Job: take the drive off a tiny motor, at 25,000 rpm and 0.27 mN·m at stall.

The shaft is 0.8 mm, with ten straight ridges 0.9 mm across, and ends 1.3 mm above the motor's face. A 0.2 mm high nose surrounds it. The wheel to be driven has 26 teeth of module 0.2, a 25° pressure angle and a profile shift of −0.35. It stands 3.5 mm away and lies 0.65 to 1.35 mm above the motor's face. We want 2.89:1.

Another wheel turns overhead, 2.55 mm above the face, and its teeth come within 0.55 mm of the shaft's axis. The motor goes in with the pinion already on, through a 2.6 mm hole. Greased, indoors, 200,000 a year.

A ratio of 2.89:1 against 26 teeth means 9 teeth. So few would leave little material round the shaft, so the profile is shifted out by 0.35. The pinion is then 2.3 mm over its tips, passes the 2.6 mm hole, and keeps about 0.3 mm between bore and tooth roots.

Moulded acetal suits the fast, light load. The 0.78 mm bore is pressed over the shaft, whose ridges bite and carry the torque.

The bore is blind, 1 mm deep, and its end stops on the shaft's tip, which sets the height without a gauge. The pinion stands 0.3 to 2.2 mm above the motor's face: clear of the nose, past the wheel on both sides, and 0.35 mm below the wheel overhead. The closed end takes the gate in its middle, where that wheel's teeth don't reach.

The model, in FreeCAD:

```python
"""Motor pinion. Its closed end stops on the shaft's tip and has the gate in the middle, where no wheel passes. Its open end lies on z = 0, which is 0.3 above the motor's face"""

import math
import FreeCAD as App
import Part
from FreeCAD import Vector

LEAD_IN, LEAD_ANGLE = 0.3, 30  # length and slope of the chamfers that lead one piece into another
STAGES = [(0.2, 9, 26, 0.7), (0.2, 9, 28, 0.7), (0.2, 9, 28, 0.7), (0.2, 9, 28, 1.5), (0.25, 9, 26, 2.9)]
PRESSURE_ANGLE = 25
SHIFTS = [(0.35, -0.35), (0.3, -0.3), (0.3, -0.3), (0.3, -0.3), (0.45, -0.35)]  # of pinion and wheel, in modules; the first and the last leave a rim round the bore
ADDENDA, THINNING = (0.9, 1.05), 0.05  # in modules; contact ratio 1.25 to 1.29, and above 1 with all play and scatter
TIP_CLEARANCE = 0.05
PINION_BORE, PINION_BORE_L, PINION_W = 0.78, 1, 1.9


def polar(radius, angle):
    return Vector(radius * math.cos(math.radians(angle)), radius * math.sin(math.radians(angle)), 0)


def lean(height, angle):
    """What a sloping face moves in over that height."""
    return abs(height) * math.tan(math.radians(angle))


def gear_section(stage, pinion):
    """Involute teeth of a stage's pinion or wheel, the first of them on +X. Pinions are shifted out and a little topped; wheels are shifted in."""
    own = 0 if pinion else 1
    module, teeth = STAGES[stage][0], STAGES[stage][1 + own]
    shift, addendum, mate = SHIFTS[stage][own], ADDENDA[own], ADDENDA[1 - own]
    pressure = math.radians(PRESSURE_ANGLE)
    base, foot, tip = module * teeth / 2 * math.cos(pressure), module * (teeth / 2 + shift - mate), module * (teeth / 2 + shift + addendum)
    root, flank = foot - TIP_CLEARANCE, max(base, foot)

    def half(radius):
        roll = math.acos(min(base / radius, 1))
        return math.degrees((math.pi / 2 + 2 * shift * math.tan(pressure) - THINNING) / teeth + math.tan(pressure) - pressure - math.tan(roll) + roll)

    edges = []
    for k in range(teeth):
        middle = 360 * k / teeth
        for side in (-1, 1):
            if foot < base:
                edges.append(Part.LineSegment(*[polar(radius, middle + side * half(base)) for radius in (foot, base)]).toShape())
            edges.append(Part.Arc(*[polar(radius, middle + side * half(radius)) for radius in (flank, (flank + tip) / 2, tip)]).toShape())
        edges.append(Part.LineSegment(polar(tip, middle - half(tip)), polar(tip, middle + half(tip))).toShape())
        edges.append(Part.Arc(polar(foot, middle + half(foot)), polar(root, middle + 180 / teeth), polar(foot, middle + 360 / teeth - half(foot))).toShape())
    return Part.Face(Part.Wire(Part.sortEdges(edges)[0]))


def cored_hole(x, y, mouth, end, diameter):
    """The room of a core pin that enters at height mouth, with a lead-in there."""
    start, way, radius = Vector(x, y, mouth), Vector(0, 0, math.copysign(1, end - mouth)), diameter / 2
    pin = Part.makeCylinder(radius, abs(end - mouth), start, way)
    lead_in = Part.makeCone(radius + lean(LEAD_IN, LEAD_ANGLE), radius, LEAD_IN, start, way)
    return pin.fuse(lead_in).removeSplitter()


teeth, bore = gear_section(0, pinion=True), cored_hole(0, 0, 0, PINION_BORE_L, PINION_BORE)
pinion = teeth.extrude(Vector(0, 0, PINION_W)).cut(bore)

result = pinion
Part.show(result)
```
